A safety lamp has two wire gauzes, one inside the other, clamped by the top of its glass. Design the ring that holds the inner one, so that gauze and ring go in as a single piece.

The gauze is 44 mm outside at its foot. The foot is turned out to 56 mm and folded double, 1.5 mm thick, and the glass must press on the mesh itself. Below it come a soft gasket, 59.4 mm across and 1.2 mm thick when clamped, and the glass, 58 mm across. Centre both. Above, the outer gauze's doubled foot, 58 mm across, rests on your ring. That gauze narrows to 46.5 mm inside, 6.3 mm up, and its holder has a skirt with a 61.4 mm bore.

If your piece is left out, the glass must be plainly loose. The clamp can follow up 0.8 mm and the gaskets recover 0.6 mm. Hot, sooty air. 3,000 a year.

One pressing can do all three jobs: grip the gauze, spread the clamping and centre the glass. It is C260 brass sheet, 0.8 mm thick, with the skirt drawn down and the hole flanged up. Corner radii of 1.2 and 2.4 mm suit the drawing.

The collar fits round the 44 mm gauze and stands 7 mm high. A shallow bead is rolled into collar and mesh together, so the two cannot part and no solder is needed in the heat. The collar is 45.6 mm outside and passes inside the outer gauze.

The flat flange lies on the gauze's folded foot, so the glass clamps mesh and not just ring. The skirt is 61 mm outside and 59.4 mm inside. It holds the gasket and reaches 1.7 mm down over the glass, which it centres to within 0.7 mm.

Ring and foot take up 0.8 + 1.5 = 2.3 mm. Left out, they leave 2.3 - 0.8 - 0.6 = 0.9 mm of rattle.

CAD program (FreeCAD, mm):

```python
"""Inner gauze ring."""

import math

import FreeCAD as App
import Part
from FreeCAD import Vector

CUP_T = 0.8
CUP_SKIRT = 7.5
INNER_CUP_D, CUP_COLLAR, CUP_BEAD, MESH_T = 61, 7, 0.5, 0.75
INNER_GAUZE = (44, 39, 92, 56)
FOOT_T = CUP_T + 2 * MESH_T  # what each gauze adds to the stack: without one, the clamp stops with the glass loose

BEAD_R = 2


def beaded(r, depth):
    """Bends of the bead that is rolled into a ring's collar and its gauze together."""
    slope = math.atan2(depth, 2)
    setback = BEAD_R * math.tan(slope / 2)
    return [
        (r - BEAD_R, CUP_COLLAR - 1 + setback, BEAD_R, 0, -slope),
        (r - depth + BEAD_R / math.cos(slope), CUP_COLLAR - 3, BEAD_R, math.pi - slope, math.pi + slope),
        (r - BEAD_R, CUP_COLLAR - 5 - setback, BEAD_R, slope, 0),
    ]


def bend(x, z, radius, start, end, inset=0):
    """Start, middle and end of a bend, on the outside of the pressing or inset from it."""
    radius += inset if end > start else -inset
    return [
        Vector(x + radius * math.cos(a), 0, z + radius * math.sin(a))
        for a in (start, (start + end) / 2, end)
    ]


collar = INNER_GAUZE[0] / 2 + CUP_T
rim = INNER_CUP_D / 2
skirt = CUP_SKIRT - FOOT_T
foot_r, shoulder_r = 1.5 * CUP_T, 3 * CUP_T

# Bends from the collar to the rim: centre, outside radius, start and end angle
bends = beaded(collar, CUP_BEAD) + [
    (collar + foot_r, foot_r, foot_r, math.pi, 1.5 * math.pi),
    (rim - shoulder_r, -shoulder_r, shoulder_r, math.pi / 2, 0),
]

# Half section of the pressing: down the outside, back up the inside
wall = []
top = last = Vector(collar, 0, CUP_COLLAR)
for b in bends:
    start, middle, end = bend(*b)
    wall += [Part.LineSegment(last, start), Part.Arc(start, middle, end)]
    last = end
for point in (Vector(rim, 0, -skirt), Vector(rim - CUP_T, 0, -skirt)):
    wall.append(Part.LineSegment(last, point))
    last = point
for b in reversed(bends):
    start, middle, end = bend(*b, inset=CUP_T)
    wall += [Part.LineSegment(last, end), Part.Arc(end, middle, start)]
    last = start
for point in (Vector(collar - CUP_T, 0, CUP_COLLAR), top):
    wall.append(Part.LineSegment(last, point))
    last = point

section = Part.Face(Part.Wire([edge.toShape() for edge in wall]))
result = section.revolve(Vector(0, 0, 0), Vector(0, 0, 1), 360)
Part.show(result)
```
